Where a 3 mm stainless push rod leaves a model submarine's dry tube, something must guide it and keep water out at 0.5 bar. Each boat has two such places, so 50 a year.

The walls are 9 mm thick (aluminium) and 12 mm thick (PVC), each with an 8.1 mm hole; take the wet face as zero. The rod slides 7.5 mm each way. Its seal is an O-ring of 3 x 1.5 mm, which must be changed from the wet side without disturbing the wall. A hexagon cap with an M8 x 0.75 thread and a floor of 1.5 mm is available for that.

On the aluminium wall the capped end is also the rod's stop: a hub on the rod stands 17 mm off the wet face at rest and must halt after 7.5 mm, with up to 25 N. Fresh water.

The stop fixes the height: 17 less 7.5 is 9.5 mm, and without the cap's 1.5 mm floor the gland stands out 8.

It is turned from brass C360, which runs well on stainless steel and cuts a clean fine thread. Thread, bore and O-ring recess are cut in one chucking, so they share an axis. The 8 mm shank is 12 mm long, to fill the thicker wall, and is bonded in. An 11 mm flange on the wet face takes the 25 N, so the glue does not.

The bore is 3.05 mm and guides the rod over 18 mm. The O-ring lies in an open recess at the wet end, 5.5 mm across and 2 deep. That leaves 1.25 mm for a 1.5 mm cord, a squeeze of 17%. With the cap off, the ring comes out.

The model, in build123d:

```python
"""Gland. Guides a push rod. It is bonded in up to its flange, at z = 0; the O-ring lies in its wet end, and is changed by unscrewing the cap."""

from build123d import *

GLAND_D, GLAND_SHANK, GLAND_OUT, GLAND_RING_D, GLAND_RING_W = 8, 12, 8, 5.5, 2
GLAND_FLANGE_D, GLAND_FLANGE, GLAND_NOSE_D, GLAND_NOSE, GLAND_RELIEF = 11, 1.5, 7, 1.5, (6.8, 1.2)
SLIP = 0.05
LEAD = 0.3
WIDE_LEAD = 0.5
ROD_D = 3


def turned(profile):
    """A solid of revolution about z, from its corners (diameter, z)."""
    with BuildPart() as part:
        with BuildSketch(Plane.XZ):
            with BuildLine():
                Polyline(*[(d / 2, z) for d, z in profile], close=True)
            make_face()
        revolve(axis=Axis.Z)
    return part.part


def groove(floor, top, ends):
    return [(top, ends[0]), (floor, ends[0]), (floor, ends[1]), (top, ends[1])]


GLAND_THREAD = (GLAND_FLANGE + GLAND_RELIEF[1], GLAND_OUT - GLAND_NOSE)
GLAND_WET = [(GLAND_NOSE_D, GLAND_OUT), (GLAND_NOSE_D, GLAND_THREAD[1]), (GLAND_D, GLAND_THREAD[1] - WIDE_LEAD), (GLAND_D, GLAND_FLANGE), (GLAND_FLANGE_D, GLAND_FLANGE)]
GLAND_DRY = [(GLAND_D, 0), (GLAND_D, LEAD - GLAND_SHANK), (GLAND_D - 2 * LEAD, -GLAND_SHANK)]

with BuildPart() as gland:
    add(turned([(GLAND_RING_D, GLAND_OUT), *GLAND_WET, (GLAND_FLANGE_D, 0), *GLAND_DRY, (ROD_D + SLIP, -GLAND_SHANK),
                (ROD_D + SLIP, GLAND_OUT - GLAND_RING_W), (GLAND_RING_D, GLAND_OUT - GLAND_RING_W)]))
    add(turned(groove(GLAND_RELIEF[0], GLAND_FLANGE_D, (GLAND_FLANGE, GLAND_THREAD[0]))), mode=Mode.SUBTRACT)

result = gland.part
```
